Accessories for a camera slide into this shoe from the rear, on feet to ISO 518, which ask for a slot 18.6 mm wide and 2 mm high. It stands on the flat top of a thin brass cover and is held by two M1.6 screws on its centre line, 9.2 mm apart, into posts beneath; the rear screw must let the foot pass, and the front one has a head 1.3 mm high and 3.2 mm across that stops the foot. The worst load is a 150 g flash, its centre 50 mm up, shaken sideways at 5 g: 7.4 N, or 370 N mm. Yearly need: 20,000.

The slot has the same section from end to end, so the shoe is sawn from an extruded bar of 6063-T6 aluminium and drilled in a jig. A bent steel shoe would need its own bending tool and would hold the slot less closely.

The slot is 18.7 by 2 mm, a tenth wide for an easy fit. Lips 1.1 mm thick leave 12.6 mm open between them. A tipping flash lifts one lip's edge with 370 / 15.6 = 24 N. The 1.1 mm base sees 24 × 6.3 / 2.74 = 55 MPa where the screw holes leave 13.6 mm, and about as much over its grooves, far below yield.

The rear hole is countersunk, 6 mm from the rear end, so the foot slides over its screw. The front hole is plain, so its screw's head stands up in the slot as the stop. The piece is 18 mm long and 21.2 mm wide.

The part in CadQuery (millimetres):

```python
"""Shoe."""

import cadquery as cq

SINK_D = 2.6
SHOE_X, SHOE_Y, SHOE_SLOT, SHOE_BASE = -4.6, (5, 23), (18.6, 2), 1.1  # ISO 518 accessory shoe
COVER_POSTS = [(SHOE_X, 11), (SHOE_X, 20.2)]


def mirrored(*corners):
    return [*corners, *[(-x, z) for x, z in reversed(corners)]]


def shoe_section():
    slot, high = SHOE_SLOT[0] / 2 + 0.05, SHOE_BASE + SHOE_SLOT[1]
    return mirrored(
        (7.5, 0), (7.6, 0.5), (8.3, 0.5), (8.4, 0), (10.6, 0),
        (10.6, high + 0.7), (10.2, high + 1.1), (6.3, high + 1.1),
        (6.3, high), (slot, high), (slot, SHOE_BASE),
    )


shoe = (
    cq.Workplane("XZ", origin=(0, SHOE_Y[0], 0))
    .polyline(shoe_section())
    .close()
    .extrude(SHOE_Y[0] - SHOE_Y[1])
)

floor = cq.Workplane("XY", origin=(0, 0, SHOE_BASE))
(_, sunk_y), (_, plain_y) = COVER_POSTS

# For a JCIS 10-70 M1.6 screw
shoe = shoe.copyWorkplane(floor).pushPoints([(0, sunk_y)]).cskHole(1.8, SINK_D, 90)
shoe = shoe.copyWorkplane(floor).pushPoints([(0, plain_y)]).hole(1.8)

result = shoe
```
